This part holds a strap hook on the side of a deck. The deck's rail has a flat outer face 45 mm high, with a 10 mm slot along its centreline that takes M8 slot nuts. Datum is a point on that centreline.

The hook is an 8 mm stainless rod with two legs, square to the face, at 50 mm to either side of the datum on the centreline. They are to be joined to your part for good. The hook's bar lies 46 mm out from the face and 35 mm up, and a strap pulls on it with up to 300 N in any direction across the bar.

Stay within the height of the face. A hex key must reach the fixings with the hook in place. The robot is hosed down daily and stands in pesticide drift. We need 160 a year.

Two M8 screws go in the slot between the legs, at 22 mm from the middle. A 14 mm button head then ends 17 mm short of the rod, which leaves room for the weld and the key.

The plate is laser-cut from 4 mm stainless, the same steel as the rod, so the two weld well and are passivated together. The legs pass through 8.2 mm holes, which set their position without a jig and let the weld run round the rod.

Each leg pulls with 150 N, 28 mm from its screw. At the screw's 9 mm hole 21 mm of width is left, with a section modulus of 56 mm³: 75 MPa. The bar's lever also twists the plate by 8.4 N m: 58 MPa of shear. So 30 mm of height is enough, and it stays inside the rail's 45. The length of 130 leaves 11 mm of metal outside each hole. Corners are rounded to 5 mm.

The part in OpenSCAD (millimetres):

```openscad
// Hook plate.

$fn = 96;

CLEAR_8 = 9;
HOOK_W = 100;
HOOK_D = 8;
HOOK_PLATE = [130, 30, 4];
HOOK_SCREWS = 22;

length = HOOK_PLATE[0];
high = HOOK_PLATE[1];
t = HOOK_PLATE[2];
radius = 5;
eps = 0.01;

module oblong(size, radius) {
    offset(r = radius)
        offset(delta = -radius)
            square(size, center = true);
}

// A pair of holes through the plate, at -u and u along its length.
module holes(u, d) {
    for (s = [-1, 1])
        translate([s * u, 0, -eps])
            cylinder(d = d, h = t + 2 * eps);
}

// Drawn flat, then stood up with its length along y and its thickness along x.
rotate([90, 0, 90])
    difference() {
        linear_extrude(height = t)
            oblong([length, high], radius);
        holes(HOOK_W / 2, HOOK_D + 0.2);
        holes(HOOK_SCREWS, CLEAR_8);
    }
```
